- Closes the open side of a belt housing: keeps fingers out and dust off the belt. Fitters remove it to change the belt.
- The housing's rim is a rectangle, 118 mm wide and 246 mm high. The side walls are 7 mm thick, the ends 4 mm at their thinnest.
- Four M4 threads lie in the rim's solid corners, 88 mm apart across and 218 mm apart in height, centred on the rim.
- Inside, a turning screw head comes within 4 mm of the rim's plane.
- The outside should stay smooth, with nothing to catch a sleeve or a cable.
- No load but a hand leaning on it. One per robot, 100 robots a year, dry hall.

A flat sheet does this job, so the outline is cut by laser to the rim's own 118 × 246 mm, and the four holes are countersunk in a jig.

The smooth outside calls for countersunk M4 screws. Their heads sink 2.5 mm. In a 4 mm lid the cone meets the 4.5 mm hole 2.2 mm down, which leaves 1.8 mm of straight hole below it; in a 2 mm sheet the head would meet the housing before it gripped the lid.

The inner face stays flat, so the full 4 mm to the turning screw head remains.

The material is 6061-T6, anodised. Left as cut, the edges could cut a fitter's hand or catch a sleeve. So all edges of the outline, on both faces and at the four corners, are broken by 0.5 mm before the lid is anodised. Where the rim is thinnest, 4 mm, the lid still lies on 3.5 mm of it.

CAD program (build123d, mm):

```python
"""Housing lid, lying flat with its outside up. y runs up the housing; the origin is on the inner face, midway across and 56 mm above the lower edge."""

from collections import namedtuple
from build123d import *

UP = (0, 0, 1)


def both(size):
    return (-size, size)


def row(count, pitch, middle=0):
    return [middle + (k - (count - 1) / 2) * pitch for k in range(count)]


def grid(us, vs):
    return [(u, v) for u in us for v in vs]


Thread = namedtuple("Thread", "pitch clear bore sink head key")
METRIC = {
    3: Thread(0.5, 3.4, 6.5, 3.3, 5.5, 2.5),
    4: Thread(0.7, 4.5, 7.5, 4.4, 7, 3),
    5: Thread(0.8, 5.5, 9.5, 5.4, 8.5, 4),
    6: Thread(1, 6.6, 11, 6.4, 10, 5),
    8: Thread(1.25, 9, 15, 8.6, 13, 6),
    10: Thread(1.5, 11, 18, 10.6, 16, 8),
}
COUNTERSUNK = 2.24  # head of ISO 10642, in diameters
AXLE_Z = 56
HOUSING_W = 118
HOUSING_H = 246
LID_T = 4
LID_EDGE = 0.5  # fitters handle the lid, so its edges are broken, before it is anodised
LID_SCREWS = grid(both(44), row(2, 218, HOUSING_H / 2 - AXLE_Z))


def face(way, at):
    """The sketch plane square to way, at that coordinate. Its u and v are the two other axes, in the order x, y, z."""
    return Plane.YZ.offset(at) if way[0] else Plane.XZ.offset(-at) if way[1] else Plane.XY.offset(at)


def spots(way, at, pattern=((0, 0),)):
    """Places on a face that looks toward way, each with its z pointing out of the face."""
    return [Plane(face(way, at).from_local_coords(p), z_dir=way).location for p in pattern]


def slab(xs, ys, zs, mode=Mode.ADD):
    with Locations((min(xs), min(ys), min(zs))):
        Box(*(abs(b - a) for a, b in (xs, ys, zs)), align=Align.MIN, mode=mode)


def drill(places, d, deep):
    with Locations(*places):
        Cylinder(d / 2, deep, align=(Align.CENTER, Align.CENTER, Align.MAX), mode=Mode.SUBTRACT)


def clear(places, size, through):
    drill(places, METRIC[size].clear, through)


def cone(places, d, deep):
    with Locations(*places):
        Cone(d / 2 - deep, d / 2, deep, align=(Align.CENTER, Align.CENTER, Align.MAX), mode=Mode.SUBTRACT)


def countersink(places, size, through):
    clear(places, size, through)
    cone(places, COUNTERSUNK * size, (COUNTERSUNK - 1) * size / 2)


with BuildPart() as lid:
    slab(both(HOUSING_W / 2), (-AXLE_Z, HOUSING_H - AXLE_Z), (0, LID_T))
    chamfer(lid.edges(), LID_EDGE)
    countersink(spots(UP, LID_T, LID_SCREWS), 4, LID_T)

result = lid.part
```
